A hand-pulled spring pin locks a sliding tube on a gym machine, and its guide must also clamp that tube when the handle is twisted; the same guide serves a fixed lock, which makes three per machine and 6,000 a year. From the clamping face, the M20 x 1.5 threaded boss ends at 25 mm and the handle, with a hexagon socket for 15 mm across flats, begins at 32 mm and has 15 mm of depth. Inside run the pin's 13.8 mm collar, lying from 1 to 4 mm at rest, its 7.8 mm stem, and a spring of 11.2 mm outside diameter with a fitted length of 27 mm; the pin must draw back exactly 12 mm.

Everything here is round except the drive, so it is a bar-turned part in free-cutting steel, 46 mm long, with the hexagon milled afterwards and zinc plating.

The bore has three steps. The first is 14 mm and guides the collar; it ends at 16 mm, where the collar stops after its 12 mm stroke. Next is 12 mm for the spring, up to 31 mm, which gives the spring its 27 mm. The last is 8 mm and guides the stem.

Outside, a 17 mm nose does the clamping and leads the thread in. The thread ends in a relief. The 25 mm shoulder starts at 29 mm, 4 mm clear of the boss, so the nose always reaches the tube first. The shoulder's outer face at 32 mm is also where the handle comes to rest. The 15 mm hexagon is 14 mm long, so it stays in its socket through the whole pull.

CAD program (OpenSCAD, mm):

```openscad
// Pin guide.

$fn = 96;

GUIDE_BODY = [25, 29];
HEX_FROM = 32;
GUIDE_D = 20;
GUIDE_L = 46;
GUIDE_NOSE = [17, 5];
GUIDE_RELIEF = [17.6, 3.15];
HEX_AF = 15;
COLLAR_D = 14;
POCKET_D = 12;
STEM_D = 8;
COLLAR = [1, 4];
STROKE = 12;
POCKET_TO = 31;

nose_d = GUIDE_NOSE[0];
nose_l = GUIDE_NOSE[1];
body_d = GUIDE_BODY[0];
body = GUIDE_BODY[1];
relief_d = GUIDE_RELIEF[0];
relief_w = GUIDE_RELIEF[1];
r = GUIDE_D / 2;
stop = COLLAR[1] + STROKE;

// A closed outline of [radius, z], turned about z.
module turned(profile) {
    rotate_extrude() polygon(profile);
}

module guide() {
    turned([
        [COLLAR_D / 2, 0], [nose_d / 2, 0], [nose_d / 2, nose_l - 1.5], [r, nose_l],
        [r, body - relief_w], [relief_d / 2, body - relief_w],
        [relief_d / 2, body], [body_d / 2, body], [body_d / 2, GUIDE_L], [STEM_D / 2, GUIDE_L],
        [STEM_D / 2, POCKET_TO], [POCKET_D / 2, POCKET_TO], [POCKET_D / 2, stop], [COLLAR_D / 2, stop]
    ]);
}

module around_hex() {
    translate([0, 0, HEX_FROM])
        linear_extrude(GUIDE_L)
            difference() {
                circle(r = body_d);
                circle(d = HEX_AF / cos(30), $fn = 6);
            }
}

difference() {
    guide();
    around_hex();
}
```
